Design the outer shell of a small cabinet door, 450 a year. Datum: the middle of the door's back; x right, y up, z forward, in mm.

Three such doors sit at a pitch of 260, with 2 mm thick hinge leaves between them. The surround's opening runs from x = -214.5 to 213, and its face lies at z = 16; the door's edges should be level with it. The hinge axis is upright at x = -203, z = 9, and 9 mm bush heads come out through the top and bottom edges there.

A blue finger cup is fixed behind the shell. Its mouth is 28 x 122 with R9 corners, centred at x = 142, y = 0, and its floor lies at z = 5. Fingers need 20 mm of depth. A bumper protects everything behind z = 46. A flat panel closes the back. Staff pull, bump and disinfect these doors every day.

The finger depth settles the shape. A flat door 16 mm thick would leave only 11 mm above the cup's floor. So the face is crowned by 17 mm to a radius of about 1,318 mm: the left and right edges stay at 16 mm, and at the cup the face stands at 25 mm, which gives the 20 mm asked for. The top and bottom edges follow the crown, so in the middle they stand 17 mm proud of the surround. This misses the brief, which wants the edges level with it. The face must also slope down to 16 mm at the top and bottom, starting beyond the cup at y = 70 and -70: in the middle that is 17 mm over 58.5 mm, about 16 degrees, and the cup keeps its depth. Whatever else is bonded behind the face must be cut to the same slope. The crown also stiffens a thin shell, and its peak at 33 mm stays behind the bumper.

It is vacuum formed from 3.2 mm ABS, with 1.5 degrees of draft and edges rounded to 4 mm. Forming stretches the sheet to about 1.3 times its area, which leaves a wall of 2.5 mm on average. One simple tool serves all three doors.

At 422 x 257 mm it leaves 3 mm between doors, half a millimetre on each side of a hinge leaf, and 3.5 mm beside the hinge. The finger slot is routed square to the crown and chamfered by 2 mm, so no sharp edge meets the hand. Holes of 9.5 mm in the top and bottom edges let the bush heads through.

CAD program (CadQuery, mm):

```python
"""Door skin."""

import math
import cadquery as cq

DRAFT = 1.5


def tan(degrees):
    return math.tan(math.radians(degrees))


def cos(degrees):
    return math.cos(math.radians(degrees))


CAB_FRONT = -280
DOOR_W = 422
DOOR_H = 257
DOOR_CROWN = 17
DOOR_T = 16
DOOR_WALL = 2.5
DOOR_EDGE = 4
DOOR_BACK = CAB_FRONT + DOOR_T
CROWN_R = ((DOOR_W / 2) ** 2 + DOOR_CROWN ** 2) / (2 * DOOR_CROWN)
SLOT_X, SLOT_W, SLOT_H, SLOT_R, SLOT_CHAMFER = 142, 28, 122, 9, 2
SLOT_LEAN = math.degrees(math.asin(SLOT_X / CROWN_R))
HINGE_X = -203
HINGE_Y = -273
BUSH_HOLE = 9.5


def crown_at(x, inset=0):
    """The door's face at x, from its back."""
    return DOOR_T + DOOR_CROWN - CROWN_R + math.sqrt((CROWN_R - inset) ** 2 - x * x)


SLOT = cq.Plane(cq.Location((SLOT_X, 0, crown_at(SLOT_X)), (0, SLOT_LEAN, 0)))


def rounded_rect(width, length, radius):
    return cq.Sketch().rect(width, length).vertices().fillet(radius)


def drafted(width, length, radius, z0, z1, inset=0, draft=DRAFT):
    """A rounded block with draft; with inset, the room inside a wall that thick."""
    grow = -z0 * tan(draft) - inset / cos(draft)
    return (
        cq.Workplane("XY", origin=(0, 0, z0))
        .placeSketch(rounded_rect(width + 2 * grow, length + 2 * grow, radius + grow))
        .extrude(z1 - inset - z0, taper=draft)
    )


def door_body(inset=0, below=0):
    crown = (
        cq.Workplane("XZ", origin=(0, 0, DOOR_T + DOOR_CROWN - CROWN_R))
        .circle(CROWN_R - inset)
        .extrude(DOOR_H, both=True)
    )
    return (
        drafted(DOOR_W, DOOR_H, DOOR_EDGE + 1.5, -below, DOOR_T + DOOR_CROWN + 5, inset)
        .intersect(crown)
        .faces(">Z")
        .edges()
        .fillet(DOOR_EDGE - inset)
    )


slot = rounded_rect(SLOT_W, SLOT_H, SLOT_R)
slot_cut = cq.Workplane(SLOT).placeSketch(slot).extrude(5, both=True)
slot_chamfer = (
    cq.Workplane(SLOT)
    .workplane(offset=-SLOT_CHAMFER)
    .placeSketch(slot)
    .extrude(SLOT_CHAMFER + 1, taper=-45)
)
bush_holes = (
    cq.Workplane("XZ")
    .moveTo(HINGE_X, DOOR_BACK - HINGE_Y)
    .circle(BUSH_HOLE / 2)
    .extrude(DOOR_H / 2 + 1, both=True)
)

result = (
    door_body()
    .cut(door_body(DOOR_WALL, 1))
    .cut(slot_cut)
    .cut(slot_chamfer)
    .cut(bush_holes)
)
```
